In a walker's brake handle, a cam on the hand lever lifts two rollers by 3.3 mm, and this part must turn that into at least 6 mm of pull on the brake wire. Taking its pivot, a fixed 8 mm boss, as datum: the rollers, 9 mm across and 5 mm wide, sit side by side on a 4 mm pin 18 mm behind it; the wire's 5 × 10 mm cross nipple lies 9 mm ahead and 34 mm below, with the 1.5 mm wire leaving forward, to a guide hole 18 mm ahead of the nipple and 2 mm lower. The lever turns 20 mm below the rollers' axis, and its cam's crest, ahead of them, reaches 18.6 mm from there. A return spring of 4.6 mm bore stands on the part 18 mm behind and 5.2 mm above the pivot, and at rest the part's front face holds in a switch plunger 12.6 mm ahead and 20 mm below. The housing leaves 12.4 mm of width at the pivot, the wire may pull with 285 N, and 4,000 a year are needed.

The two arms set the ratio: 34/18 turns 3.3 mm of lift into 6.2 mm of wire. That makes a bell crank, and moulding it in glass-filled nylon gives bores, spring seat and switch face in one shot.

The wire's pull makes 285 × 34 = 9.7 N m at the pivot. Through the 8.35 mm bore the 12 mm wide body has about 310 mm³ of section modulus, so it sees 31 MPa. The nose's root sees about 540 N × 4 mm/47 mm³ = 46 MPa, against 110 or so for moist material.

The nose thins to a 5 mm web, so that a roller runs on each side and the cam's load stays central. A 3.6 mm spigot above it centres the spring. The underside is hollowed where the lever's cam turns. Pockets in the long arm leave a 3 mm web between two flanges, which keeps the walls even.

The mould parts in the middle plane, with 0.6° of draft on the bores for pivot and nipple. Only the 3.5 mm hole for the wire runs across that direction, and it is drilled.

That hole is much wider than the wire, which has to swing in it. The part turns by 10.6°, so the wire stands about 6° below the hole's axis at rest and 8° above it at full squeeze. In a 2 mm hole, 0.25 mm of play at the mouth, 5.5 mm from the nipple's axis, would allow only 2.6° each way. The mouth would then bend the brake wire at every squeeze, and it could break there in time. At 3.5 mm the play is 1 mm, which allows 10° each way, and the hole still holds the 5 mm nipple.

The part in CadQuery (millimetres):

```python
"""Rocker. Turns the cam's lift into a pull on the wire."""

import math
import cadquery as cq


def polar(r, angle, about=(0, 0)):
    return (about[0] + r * math.cos(math.radians(angle)), about[1] + r * math.sin(math.radians(angle)))


DRAFT = 1  # mouldings
LEAST_DRAFT = 0.6  # seats, ribs and bores
LEAN = 8.5
GRIP_AT = 530.5
POST_SCREWS = (502, 457.5)
LATCH_SPRING = (-26.4, -38.4, 327)
GRIP_TUBE = (22, 1.5)
SHELL_POST_SCREWS = [polar(at - GRIP_AT, 90 + LEAN) for at in POST_SCREWS]
ROCKER = (-34, SHELL_POST_SCREWS[0][1])
NOSE, EYE, ROCKER_WIDTH = (-18, 0), (9, -34), 12
ROLLER, ROLLER_PIN, NOSE_WEB = (4.1, 9, 5), (4, 16), 5  # a roller on each side of the rocker's nose runs on the lever's cam
NOSE_R = ROLLER[1] / 2
ROCKER_SPRING = (ROCKER[0] + NOSE[0], -GRIP_TUBE[0] / 2 - LATCH_SPRING[0] + LATCH_SPRING[1])  # its foot; its head bears on the grip tube
CAM_R = 20  # lever's pivot to the rocker's nose


def belt(circles, height=0):
    """The outline that runs anticlockwise round circles (x, y, r); a negative r is a hollow."""
    def touch(a, b):
        angle = math.degrees(math.atan2(b[1] - a[1], b[0] - a[0]) - math.acos((a[2] - b[2]) / math.dist(a[:2], b[:2])))
        return angle

    outline = cq.Workplane("XY", origin=(0, 0, height))
    for i, here in enumerate(circles):
        before, after = circles[i - 1], circles[(i + 1) % len(circles)]
        start, way = touch(before, here), math.copysign(1, here[2])
        sweep = way * (way * (touch(here, after) - start) % 360)
        first, middle, last = [polar(here[2], start + sweep * k / 2, here) for k in range(3)]
        outline = outline.moveTo(*first) if i == 0 else outline.lineTo(*first)
        outline = outline.threePointArc(middle, last)
    return outline.close()


def disc(diameter, at, height):
    return cq.Workplane("XY", origin=(*at, height)).circle(diameter / 2)


def astride(outline, length, draft=DRAFT):
    """Extrudes an outline upwards, narrowing by the draft, and mirrors it over the parting."""
    half = outline.extrude(length, taper=draft)
    return half.union(half.mirror("XY", (0, 0, 0)))


SIDE = ROCKER_WIDTH / 2

rocker = astride(
    belt([(*NOSE, NOSE_R - 0.5), (-11.7, -2.6, -2), (NOSE[0], -CAM_R, -19.6), (*EYE, 5.5), (4.5, -10, 6.5), (0, 0, 7)]),
    SIDE,
    LEAST_DRAFT,
)
rocker = rocker.union(astride(belt([(-10.5, 3.8, 3.5), (0, 0, 6.9)]), SIDE, LEAST_DRAFT))

# room for the rollers
rocker = rocker.cut(astride(disc(ROLLER[1] + 1.2, NOSE, -SIDE), SIDE - NOSE_WEB / 2))

# spring seat and its peg
seat = ROCKER_SPRING[1] - ROCKER[1]
rocker = rocker.union(
    cq.Workplane("XY", origin=(NOSE[0] - 3.3, 2, -NOSE_WEB / 2)).box(7.8, seat - 2, NOSE_WEB, centered=False)
)
rocker = rocker.union(cq.Workplane("ZX", origin=(NOSE[0], seat, 0)).circle(3.6 / 2).extrude(2.5))

# pockets, roller pin and bores
rocker = rocker.cut(astride(belt([(5.5, -8.5, 2.3), (7.6, -26.5, 1.8)], -SIDE), SIDE - 1.5))
rocker = rocker.cut(disc(ROLLER_PIN[0] - 0.04, NOSE, -NOSE_WEB / 2).extrude(NOSE_WEB))
rocker = rocker.cut(astride(belt([(-11, 3.3, 1.1), (-7.6, 2.4, 1.3)], -SIDE), SIDE - 1.5))
rocker = rocker.cut(astride(disc(8.35, (0, 0), -SIDE), SIDE, LEAST_DRAFT))
rocker = rocker.cut(astride(disc(5.15, EYE, -SIDE), SIDE, LEAST_DRAFT))

# wire hole with its drill point
r, depth = 3.5 / 2, 5  # wide enough for the wire to swing 10 degrees each way
rocker = rocker.cut(
    cq.Workplane("XY", origin=(EYE[0] + 5.5, EYE[1], 0))
    .polyline([(2, 0), (2, r), (0.6 * r - depth, r), (-depth, 0)])
    .close()
    .revolve(360, (0, 0), (1, 0))
)

result = rocker
```
